Left outer wall of a beach sifter; 120 a year. Coordinates (forward, up) in mm start on the sand's surface, 2 mm behind the wall's rear edge.

- Frame: four M10 screws at (440, 345), (575, 325), (548, 203), (697, 208).
- Emergency stop: 22.3 mm hole at (355, 460).
- Rubber skirt: M6 at (785, 110), (925, 110).
- Trim strips, M5, 17 mm in from the wall's outer face. On the roof line, 598 up: 325, 540 and 755 forward. On the slope from (2, 416) to (272, 598): 62, 140, 218 and 296 along it. On the rear, 2 forward: 228, 289 and 350 up.
- A rear band is welded to the rear edge. So is the sifter's 2 mm rear wall, from 204 to 382 up, whose end stands 28 mm in from the outer face. A 2 mm deflector is welded to the inside, 156 up, from 8 to 377 forward.

The sand's surface rises from 0 at the rear to 51 at 975 forward. The track starts at 1,054. The wall keeps sand and litter in, and gets shoved by people and sand. Salt everywhere.

The trim strips need faces at right angles to the wall along the roof, slope and rear. Turning the wall's own edge in by 28 mm gives those faces and stiffens the sheet, so the piece is one 3 mm S235 blank, cut by laser and bent.

One flange can't turn a corner, so there are three, about 553, 264 and 253 mm long, with reliefs at their ends. The knee between rear and slope has 80 mm radius. All ten M5 holes lie in the flanges.

The lower edge comes close to the sand at both ends without ploughing: 62 mm up toward the front, where about 11 mm remains, and down to 12 mm near the rear. Between them it arches up to about 125 mm. The front ends at 1,030 mm, short of the track, with rounded corners. The wall is coated after the rear band, the rear wall and the deflector are welded on.

The model, in CadQuery:

```python
"""Side plate left. y runs forward and z up; x runs to the right from the sifter's middle, so the outer face is at x = -650."""

import math
import cadquery as cq

WIDTH = 1300
CLEAR = {3: 3.4, 4: 4.5, 5: 5.5, 6: 6.6, 8: 9, 10: 11, 12: 13.5}  # ISO 273 clearance holes
STOP_HOLE = 22.3
SIDE_T, FLANGE_W, STRIP_T = 3, 28, 2
SIDE_IN = WIDTH / 2 - SIDE_T
ROOF_Z, KNEE_Z, KNEE_R, SHOULDER_Y, BROW_Y = 598, 416, 80, 272, 865
SIDE_FRONT = [(1012, 450, 20), (1030, 297, 20), (975, 62, 15), (745, 62, 30), (460, 132, 60), (356, 62, 40), (210, 30, 40), (50, 12, 10), (26, 44, 0)]
STRIP_X = WIDTH / 2 - 17
TOP_SCREWS, SLOPE_SCREWS, REAR_SCREWS = (325, 540, 755), (62, 140, 218, 296), (228, 289, 350)
BAND_FOLD = 93
SHELL_BOLTS = [(440, 345), (575, 325), (548, 203), (697, 208)]
SKIRT_SCREWS = [(785, 110), (925, 110)]
STOP_BUTTON = (355, 460)  # in the left side plate
SLOPE_L = math.hypot(ROOF_Z - KNEE_Z, SHOULDER_Y - STRIP_T)

# The flanges' outer faces: x to the right, y along the side plate's edge, z outward
TOP = cq.Plane((0, 0, ROOF_Z), (1, 0, 0), (0, 0, 1))
SLOPE = cq.Plane((0, STRIP_T, KNEE_Z), (1, 0, 0), (0, KNEE_Z - ROOF_Z, SHOULDER_Y - STRIP_T))
REAR = cq.Plane((0, STRIP_T, 0), (1, 0, 0), (0, -1, 0))


def rounded(workplane, corners):
    """A polygon through (u, v) or (u, v, radius)."""
    points, arcs = [cq.Vector(c[0], c[1]) for c in corners], []
    for k, c in enumerate(corners):
        p, r = points[k], c[2] if len(c) > 2 else 0
        a, b = (points[k - 1] - p).normalized(), (points[(k + 1) % len(points)] - p).normalized()
        half = math.acos(max(-1, min(1, a.dot(b)))) / 2
        arcs.append([p + a * (r / math.tan(half)), p + (a + b).normalized() * (r / math.sin(half) - r), p + b * (r / math.tan(half))] if r else [p])
    outline = workplane.moveTo(arcs[0][-1].x, arcs[0][-1].y)
    for arc in arcs[1:] + arcs[:1]:
        outline = outline.lineTo(arc[0].x, arc[0].y)
        if len(arc) == 3:
            outline = outline.threePointArc(arc[1], arc[2])
    return outline.close()


t, bend = SIDE_T, 2 * SIDE_T
flanges = [
    (TOP, SHOULDER_Y + 20, BROW_Y - 20, TOP_SCREWS),
    (SLOPE, 48, SLOPE_L - 14, SLOPE_SCREWS),
    (REAR, BAND_FOLD + 20, KNEE_Z - 50, REAR_SCREWS),
]

plate = (
    rounded(
        cq.Workplane("YZ", origin=(-SIDE_IN, 0, 0)),
        [(STRIP_T, BAND_FOLD + 1, 6), (STRIP_T, KNEE_Z, KNEE_R), (SHOULDER_Y, ROOF_Z, 3), (BROW_Y, ROOF_Z, 10), *SIDE_FRONT],
    )
    .pushPoints(SHELL_BOLTS).circle(CLEAR[10] / 2)
    .pushPoints(SKIRT_SCREWS).circle(CLEAR[6] / 2)
    .pushPoints([STOP_BUTTON]).circle(STOP_HOLE / 2)
    .extrude(-t)
)

# The section of a flange, with its bend
section = [
    (-WIDTH / 2 + FLANGE_W, 0),
    (-WIDTH / 2, 0, 2 * t),
    (-WIDTH / 2, -bend - 2),
    (-SIDE_IN, -bend - 2),
    (-SIDE_IN, -t, t),
    (-WIDTH / 2 + FLANGE_W, -t),
]

for edge, start, end, screws in flanges:
    # bend reliefs
    relief = cq.Workplane(edge).center(-WIDTH / 2, (start + end) / 2).box(4 * t, end - start + 2 * t, 2 * (bend + 2))
    across = cq.Plane(edge.toWorldCoords((0, end, 0)), edge.xDir, edge.yDir * -1)
    flange = rounded(cq.Workplane(across), section).extrude(end - start)
    # the edge strips' screws
    holes = cq.Workplane(edge).pushPoints([(-STRIP_X, y) for y in screws]).circle(CLEAR[5] / 2).extrude(-t - 1)
    plate = plate.cut(relief).union(flange).cut(holes)

result = plate
```
